An adjustable stop ends the stroke of a pneumatic piston; a swivel head has two, so 1200 a year. Datum: the tip that the piston strikes; z runs outward.
- The end cover has a 10 mm plain bore from z = 1.6 to 6.3, then an M8 × 1 thread to z = 13.
- A lock nut 4 mm thick sits outside the cover.
- The tip moves 0.55 mm either way for adjustment, set from outside.
- A shock absorber's 3 mm rod strikes the tip, then its collar, 8 mm across flats, rests on it with up to 730 N.
- 8 bar inside, sealed at every setting. The screw must not come out under pressure, even with the nut loose.

Pressure and a loose nut call for a head on the inside. It is 9.9 mm across, too big for the thread, and 5.6 mm long, which leaves 0.7 mm to the bore's floor for the outward setting. It also gives the absorber's collar a full face to land on.

I turn the screw from 42CrMo4 and harden the tip, where a 3 mm rod strikes at every stroke. The seal sits in the head and not on the thread: a groove of 7.6 mm diameter in the 10 mm bore squeezes a 1.5 mm O-ring by 20%.

The thread's run-out, 6.5 mm across, is the weakest section under this thrust: 730 N on 33 mm² is 22 N/mm². At 20 mm long the screw stands 3 mm out of its nut, and a 4 mm hexagon socket in that end turns it.

CAD program (OpenSCAD, mm):

```openscad
// Stop screw. Its hard tip is at z = 0.

$fn = 96;

eps = 0.01;

DRILL_POINT = 118;
CORD = 1.5;  // thickness of the O-ring in the head
STOP_D = 8;
STOP_PITCH = 1;
STOP_LENGTH = 20;
STOP_CHAMFER = 0.7;
STOP_KEY = 4;
STOP_KEY_DEPTH = 4;
STOP_PILOT_D = 4.1;
STOP_PILOT_DEPTH = 5.5;
// a plain head inside the cover carries the seal, and keeps the screw from coming out
STOP_HEAD_D = 9.9;
STOP_HEAD = 5.6;
STOP_HEAD_CHAMFER = 0.3;
STOP_GROOVE_D = 7.6;
STOP_GROOVE_WIDTH = 2;
STOP_GROOVE_Z = 3.4;
// the thread's run-out
STOP_RELIEF_D = 6.5;
STOP_RELIEF = 1.6;

function point_length(d) = d / 2 / tan(DRILL_POINT / 2);

// A blind hole with the drill's point; depth is that of its full diameter.
module drill(d, depth) {
    rotate_extrude()
        polygon([
            [0, -depth - point_length(d)],
            [d / 2, -depth],
            [d / 2, eps],
            [0, eps]
        ]);
}

// Half of the section, from the axis out.
module profile() {
    difference() {
        union() {
            // head
            polygon([
                [0, 0],
                [STOP_HEAD_D / 2 - STOP_HEAD_CHAMFER, 0],
                [STOP_HEAD_D / 2, STOP_HEAD_CHAMFER],
                [STOP_HEAD_D / 2, STOP_HEAD - STOP_HEAD_CHAMFER],
                [STOP_HEAD_D / 2 - STOP_HEAD_CHAMFER, STOP_HEAD],
                [0, STOP_HEAD]
            ]);
            // shank
            polygon([
                [0, 0],
                [STOP_D / 2, 0],
                [STOP_D / 2, STOP_LENGTH - STOP_CHAMFER],
                [STOP_D / 2 - STOP_CHAMFER, STOP_LENGTH],
                [0, STOP_LENGTH]
            ]);
        }
        translate([STOP_GROOVE_D / 2, STOP_GROOVE_Z - STOP_GROOVE_WIDTH / 2])
            square([CORD, STOP_GROOVE_WIDTH]);
        translate([STOP_RELIEF_D / 2, STOP_HEAD])
            square([STOP_PITCH, STOP_RELIEF]);
    }
}

module screw() {
    difference() {
        rotate_extrude() profile();
        translate([0, 0, STOP_LENGTH])
            drill(STOP_PILOT_D, STOP_PILOT_DEPTH);
        // hexagon socket, STOP_KEY across flats
        translate([0, 0, STOP_LENGTH - STOP_KEY_DEPTH])
            cylinder(r = STOP_KEY / 2 / cos(30), h = STOP_KEY_DEPTH + eps, $fn = 6);
    }
}

screw();
```
